- Keeps 96 piston O-rings in their seats in an air-displacement pipetting head.
- Datum: centre of the cylinder block's top face, on which the plate lies.
- Rings: 6.5 x 1 mm, in open glands 8.2 mm across, 12 x 8 at 9 mm pitch.
- Pistons of 6.5 mm slide through, dragging up to 110 N in all.
- Four spring-loaded pins with 6 mm heads pass at x ±45, y ±38.3.
- Room: a pocket 111 x 86 mm with R6.5 corners.
- The plate that drives the pistons comes down flat on top as a hard stop, with up to 750 N.
- The rings must be replaceable.
- 300 a year.

Each hole must let a piston through yet trap its ring. At 6.8 mm it clears the piston by 0.15 mm all round and covers 0.7 mm of the gland's rim. Between holes 2.2 mm of metal remain.

The plate is 3 mm 6061-T6, 110 x 85 mm, milled and anodised, with all holes drilled from one datum so that no piston rubs. It has 0.5 mm to spare in the pocket on each side, because the screws and not the walls locate it.

Six M3 screws hold it down and let the rings be changed. They are countersunk, since the piston drive lands flat on this face. There is room for them only outside the grid, so they stand at y ±38.3, each midway between two columns. The pin holes, 6.4 mm wide, share that line.

The model, in FreeCAD:

```python
"""Seal plate."""

import FreeCAD as App
import Part
from FreeCAD import Vector

CLEARANCE = {3: 3.4, 4: 4.5, 5: 5.5, 6: 6.6}
SIDES = (-1, 1)
WELL_PITCH = 9
WELLS = [((i - 5.5) * WELL_PITCH, (j - 3.5) * WELL_PITCH) for j in range(8) for i in range(12)]
PISTON_D = 6.5
INNER_L, INNER_W, INNER_R = 110, 85, 6
SEAL_PLATE_T = 3
PINS = [(a * 45, b * 38.3) for a in SIDES for b in SIDES]
PIN_HEAD_D = 6
SCREW_D, SCREW_L = 3, 10
SCREWS = [(x, s * 38.3) for s in SIDES for x in (-36, 0, 36)]


def rounds(d, z0, z1, at):
    return [Part.makeCylinder(d / 2, z1 - z0, Vector(x, y, z0)) for x, y in at]


def countersinks(d, z, at):
    h = 1.12 * d
    return [Part.makeCone(0, h, h, Vector(x, y, z - h)) for x, y in at]


plate = Part.makeBox(INNER_L, INNER_W, SEAL_PLATE_T, Vector(-INNER_L / 2, -INNER_W / 2, 0))
corners = [e for e in plate.Edges if e.BoundBox.ZLength > SEAL_PLATE_T / 2]
plate = plate.makeFillet(INNER_R, corners)

plate = plate.cut(
    rounds(PISTON_D + 0.3, 0, SEAL_PLATE_T, WELLS)
    + rounds(PIN_HEAD_D + 0.4, 0, SEAL_PLATE_T, PINS)
    + rounds(CLEARANCE[SCREW_D], SEAL_PLATE_T - SCREW_L, SEAL_PLATE_T, SCREWS)
)
plate = plate.cut(countersinks(SCREW_D, SEAL_PLATE_T, SCREWS))

result = plate
Part.show(result)
```
